A pump motor stands upright on the lid of a cold bath and drives a shaft down into it. Design the piece between motor and lid. Datum: the shaft axis and the lid plate's top face, in mm.

The plate is 4 thick, with a 24 bore on the axis and M4 threads at ±33.25 in both directions. The motor has an 80 square flange with clearance holes on the same pattern, a 73 pilot 2 deep, and an 8 mm shaft reaching 32 below the flange, with a flat along its last 12 mm. A 16 mm coupling grips the shaft's last 10 mm.

The piece also holds a shaft seal, 8 × 22 × 7, which shuts off the bath's vapour. Anything that passes the seal must escape before it reaches the motor. The lower end of the driven shaft runs in a plain bush, so both ends must be centred closely.

The plate may be at −20 °C with the motor case at 115 °C. The motor gives 40 W at 2,800 rpm. We need 1,000 a year.

Heat rules out metal. Phenolic laminate stands the motor's 115 °C, stays stiff, and conducts about 0.25 W/mK. Through this shape, 135 K then drives only about 6 W into the bath; the motor's four stainless screws, which bridge it, add about 3 W.

It is an 80 mm square block, 20 mm high, cut and then turned, so that the three round seats share one axis: a spigot 3 mm long for the plate's 24 mm bore, a recess for the 73 mm pilot, and the 22 mm seat for the seal. Spigot and recess have 0.05 mm of play on diameter, which keeps the shaft true to its bush.

The seal lies flush with the recess floor, 11 mm up, where the motor shaft is still round. Above it, 5 mm holes drilled across both ways open the space to the air on four sides. Below it an 18 mm bore clears the coupling.

Four 4.5 mm holes let the motor's screws pass through into the plate.

CAD program (CadQuery, mm):

```python
"""Motor stand. It centres the motor on the plate, keeps the cold from it and holds the shaft seal; the room above the seal is vented."""

import cadquery as cq

M4_CLEAR = 4.5
MOTOR = 80
MOTOR_PILOT = (73, 2)
MOTOR_SCREWS = (66.5, 66.5)
STAND_H, STAND_FLOOR, STAND_SPIGOT, STAND_BORE, STAND_FIT, VENT_D, VENT_Z = 20, 11, (24, 3), 18, 0.05, 5, 14
SEAL = (22, 7)

stand = (
    cq.Workplane("XY")
    .box(MOTOR, MOTOR, STAND_H, centered=(True, True, False))
    .faces("<Z").workplane()
    .circle((STAND_SPIGOT[0] - STAND_FIT) / 2).extrude(STAND_SPIGOT[1])
    .faces(">Z").workplane()
    .hole(MOTOR_PILOT[0] + STAND_FIT, STAND_H - STAND_FLOOR)
    .faces(">Z").workplane(offset=STAND_FLOOR - STAND_H)
    .cboreHole(STAND_BORE, SEAL[0], SEAL[1])
)

for plane in ("YZ", "XZ"):
    vent = cq.Workplane(plane, origin=(0, 0, VENT_Z)).circle(VENT_D / 2).extrude(MOTOR, both=True)
    stand = stand.cut(vent)

result = (
    stand.faces(">Z").workplane(origin=(0, 0, 0))
    .rarray(*MOTOR_SCREWS, 2, 2)
    .hole(M4_CLEAR)
)
```
